Lower jaw of a conductor clamp on an outdoor fuse cutout, two clamps per cutout, 40,000 jaws a year.

It lies on a tinned copper strap, 28 mm wide and 4 mm thick. Datum: the axis of an M8 carriage bolt through the strap. The bolt's head, 20 mm across, is all that backs the strap. The bolt's square neck, up to 8.58 mm, may stand 1 mm above the strap.

The jaw must:
- hold one copper or aluminium conductor, anywhere from 4 to 14.6 mm, parallel to the strap's length;
- work with a loose upper jaw. That has a groove 1.8 mm deep, 9 mm to one side of the bolt, for 4 to 9 mm, and one 4.3 mm deep, 12 mm to the other side, for 9 to 14.6 mm;
- keep the upper jaw in line by its two lugs. They are 6 mm wide and 4 mm long, centred 10 mm either way along the strap, and reach 8.5 mm down. The upper jaw is 42 mm wide and rocks until its far edge rests on the lower one, so the lugs need 2 mm of side play;
- bear about 9 kN from the nut, and resist corrosion against aluminium.

Two grooves cover the range, since one wide groove would let a 4 mm wire lie loose. They mirror the upper jaw's: radius 4.5 mm, 1.8 mm deep, and radius 7.5 mm, 4.3 mm deep. With the jaws touching, 3.6 and 8.6 mm remain, so the thinnest wire of each range is still gripped. A 14.6 mm conductor passes the bolt with 0.7 mm to spare.

Both groove centres lie over the 28 mm strap, but only the bolt's head backs it, so the clamp force bends block and strap about the bolt. A wire in the deep groove is the worst case: 9 kN x 12 / 33 = 3.3 kN then comes through the upper jaw's far edge, 21 mm from the bolt. Half the head pushes back with 4.5 kN, about 5 mm out, which leaves 3.3 x 21 - 4.5 x 5 = 47 Nm. Between the bolt hole and the notches the block has only two webs, each 3.1 mm wide and 9.5 mm thick. Even if the strap takes a third, they see about 335 MPa. A wire in the shallow groove puts 9 kN x 9 / 30 = 2.7 kN on the end beyond the deep groove, 7 mm outside the strap. At the strap's edge, where 5.5 mm of metal is left, that gives about 160 MPa. The block is 24 x 42 x 9.5 mm, with 5.2 mm left under the deep groove.

Notches 10.5 mm wide at both ends give the lugs 2.25 mm each way. The 9 mm square hole clears the bolt's neck.

Aluminium bronze yields at about 180 MPa as cast, so the jaw as drawn misses the 9 kN: it bends at the bolt hole. It must be 16 mm thick, which brings the webs down to about 177 MPa with no help from the strap. The 50 mm bolt is still long enough for that. Tin suits both conductor metals. Every feature opens in one direction, so investment casting delivers the jaw with no machining.

The part in FreeCAD (millimetres):

```python
"""Clamp seat."""

import FreeCAD as App
import Part
from FreeCAD import Vector

NECK_HOLE = 9
CLAMP_H = 24
CLAMP_W = 42
CLAMP_SEAT_T = 9.5
GROOVES = [(-9, 4.5, 1.8), (12, 7.5, 4.3)]  # place, radius and depth, for a conductor of 4 to 9 or of 9 to 14.6 (6 AWG to 250 kcmil)
CLAMP_LUG = (4, 6, 8.5)
LUG_NOTCH = 10.5


def box_on(length, width, height, x=0):
    return Part.makeBox(length, width, height, Vector(x - length / 2, -width / 2, 0))


seat = box_on(CLAMP_H, CLAMP_W, CLAMP_SEAT_T)
seat = seat.makeFillet(2, [e for e in seat.Edges if abs(e.BoundBox.ZLength - CLAMP_SEAT_T) < 0.01])

cuts = []
for y, radius, depth in GROOVES:
    start = Vector(-CLAMP_H / 2, y, CLAMP_SEAT_T + radius - depth)
    cuts.append(Part.makeCylinder(radius, CLAMP_H, start, Vector(1, 0, 0)))
for side in (-1, 1):
    x = side * (CLAMP_H - CLAMP_LUG[0]) / 2
    cuts.append(box_on(CLAMP_LUG[0] + 0.8, LUG_NOTCH, CLAMP_SEAT_T, x))
cuts.append(box_on(NECK_HOLE, NECK_HOLE, CLAMP_SEAT_T))

for tool in cuts:
    seat = seat.cut(tool)

result = seat.removeSplitter()
Part.show(result)
```
